At each end of a granite gantry bridge, 260 mm deep, this part stops a travelling head and carries a cable frame. Measure from the bridge's end, its middle line and its top. Four M10 inserts lie at 210 x 190 mm, centred 135 mm from the end. The frame's foot stands 70 mm up on two M8 screws, 100 mm apart along the bridge, also centred 135 mm from the end, and 35 mm behind the middle line. A rubber buffer with an M6 stud, rated 48 J over a stroke of 14 mm, seats 270 mm from the end, 32 mm in front of the middle line and 37.5 mm up, level with the head's top plate. The head, 75 kg at 1 m/s, shares its energy between this buffer and one below. The bridge moves, so mass counts. 24 a year; one piece should fit both ends.

Buffer and frame set two sizes of this block, 270 mm long and 70 mm high. It is as deep as the bridge, 260 mm. It is milled from 6061 plate.

The head brings 38 J. Taken as a straight spring, the buffer stops half of that in 9 mm and peaks at 4.3 kN. That is 1.1 kN a screw, a light load for four M10 screws. The stone sets the screws' places, and their heads are sunk by 25 mm.

To fit both ends, the block is turned about rather than mirrored. It therefore has the frame's M8 threads on both sides of the middle line, and two M6 threads for the buffer; each end uses half of them. A pocket of 160 x 200 x 35 mm in the underside takes out 3 kg. It leaves 35 mm above, enough for the 20 mm deep M8 threads, and solid aluminium round the four screws.

CAD program (CadQuery, mm):

```python
"""Top block. The origin lies on the bridge's top and middle line, 135 from the bridge's end; -x points to the bridge's middle. At the right end, -y is the front."""

import cadquery as cq

PITCH = {3: 0.5, 4: 0.7, 5: 0.8, 6: 1, 8: 1.25, 10: 1.5, 12: 1.75, 16: 2}
CLEAR = {3: 3.4, 4: 4.5, 5: 5.5, 6: 6.6, 8: 9, 10: 11, 12: 13.5, 16: 17.5}  # ISO 273, medium
COUNTERBORE = {3: 6.5, 4: 8, 5: 10, 6: 11, 8: 15, 10: 18, 12: 20, 16: 26}  # DIN 974
TAP_DEPTH = {3: 8, 4: 10, 5: 13, 6: 15, 8: 20, 10: 25, 12: 28, 16: 36}
SIDES = (-1, 1)

BRIDGE_D = 260
PAD_T = 20  # porous air bearings on ball studs
PAD_ROOM = 5
STAND_OFF = PAD_T + PAD_ROOM
BLOCK_L, BLOCK_H, BLOCK_SINK, BLOCK_POCKET = 270, 70, 25, (160, 200, 35)
BLOCK_BOLTS, BLOCK_TAPS = (210, 190), (100, 70)
BUFFER_YS = (-32, -110)  # above and below the bridge: together they meet a loaded head level with its centre of mass
PLATE_T = 25


def tapped_holes(places, d):
    """Blind threads, drilled three pitches deeper."""
    depth = TAP_DEPTH[d]
    return places.cboreHole(d - PITCH[d], d, depth, depth + 3 * PITCH[d])


pocket = cq.Workplane("XY").box(*BLOCK_POCKET, centered=(True, True, False)).edges("|Z").fillet(15)

block = (
    cq.Workplane("XY")
    .box(BLOCK_L, BRIDGE_D, BLOCK_H, centered=(True, True, False))
    .edges("|Z")
    .fillet(4)
    .cut(pocket)
    .faces(">Z")
    .workplane(origin=(0, 0, 0))
    .rarray(*BLOCK_BOLTS, 2, 2)
    .cboreHole(CLEAR[10], COUNTERBORE[10], BLOCK_SINK)
)
block = tapped_holes(block.faces(">Z").workplane(origin=(0, 0, 0)).rarray(*BLOCK_TAPS, 2, 2), 8)
block = tapped_holes(
    block.faces("<X")
    .workplane(origin=(0, 0, 0))
    .pushPoints([(s * BUFFER_YS[0], STAND_OFF + PLATE_T / 2) for s in SIDES]),
    6,
)

result = block
```
